- Holds one M12 x 1 barrel sensor square to the direction in which it stands off a flat metal face.
- Datum: the mounting face, and the plane on which the sensor's 18 mm lock nut sits.
- Sensor axis: 50 mm from the mounting face, parallel to it. The sensing end stands 20 mm above the nut plane, the tail 30 mm below; this height must be adjustable.
- Mounting face: two M4 threads on the centre line, 20 and 31 mm below the nut plane.
- Room: a cable grommet begins 49 mm below the nut plane.
- Load: the sensor's 25 g and a tug on its lead.
- Indoors, dry.
- 1200 a year.

The load is tiny, so the bracket only has to hold its angle when someone pulls the lead. One right-angle bend in 3 mm DC01 sheet does it, laser cut and zinc plated.

The arm has an M12 x 1 thread instead of a plain hole. The sensor screws in to its height, and the single lock nut on top fixes it. Three millimetres give three turns, enough for a 25 g sensor.

The strip is 22 mm wide, because the 18 mm nut measures 20.8 mm over its corners. The arm ends 11 mm past the sensor's axis.

The foot is 38 mm long. That leaves metal below the lower screw and stays 11 mm above the grommet. Two 4.5 mm holes in line stop the bracket turning. The bend has a 3 mm inner radius, well clear of the upper screw.

CAD program (build123d, mm):

```python
"""Sensor bracket."""

from build123d import *

FRONT = (0, -1, 0)
UP = (0, 0, 1)
HANGS = (Align.CENTER, Align.CENTER, Align.MAX)
CLEAR = {3: 3.4, 4: 4.5, 5: 5.5, 6: 6.6, 8: 9, 10: 11, 16: 17.5}
SENSOR_REACH = 50
ANGLE_T, ANGLE_W, ANGLE_FOOT, ANGLE_SCREWS = 3, 22, 38, (20, 31)


def mouths(points, out):
    return Locations(*[Plane(p, z_dir=out) for p in points])


def drilled(points, out, d, depth):
    """Holes from points on a face that looks toward out."""
    with mouths(points, out):
        Cylinder(d / 2, depth, align=HANGS, mode=Mode.SUBTRACT)


def inner_line(points, t):
    """The line that runs t to the right of the given one."""
    line = [Vector(p) for p in points]
    normals = [(b - a).normalized().cross(Vector(UP)) for a, b in zip(line, line[1:])]
    return [p + (m + n) * (t / (1 + m.dot(n))) for p, m, n in zip(line, normals[:1] + normals, normals + normals[-1:])]


def corners(sketch, points):
    return [v for v in sketch.vertices() if any((Vector(v) - Vector(p)).length < 0.01 for p in points)]


def bent_section(plane, points, t):
    """Sheet of thickness t to the right of a line, with an inner radius of t at each bend."""
    line, inner = [Vector(p) for p in points], inner_line(points, t)
    with BuildSketch(plane) as section:
        Polygon(*inner, *line[::-1], align=None)
        for k in range(1, len(line) - 1):
            turns_right = (line[k] - line[k - 1]).cross(line[k + 1] - line[k]).Z < 0
            fillet(corners(section, [line[k]]), 2 * t if turns_right else t)
            fillet(corners(section, [inner[k]]), t if turns_right else 2 * t)
    return section.sketch


with BuildPart() as bracket:
    extrude(bent_section(Plane.YZ, [(0, -ANGLE_FOOT), (0, 0), (SENSOR_REACH + ANGLE_W / 2, 0)], ANGLE_T), ANGLE_W / 2, both=True)
    drilled([(0, SENSOR_REACH)], UP, 12, ANGLE_T)
    drilled([(0, 0, -drop) for drop in ANGLE_SCREWS], FRONT, CLEAR[4], ANGLE_T)

result = bracket.part
```
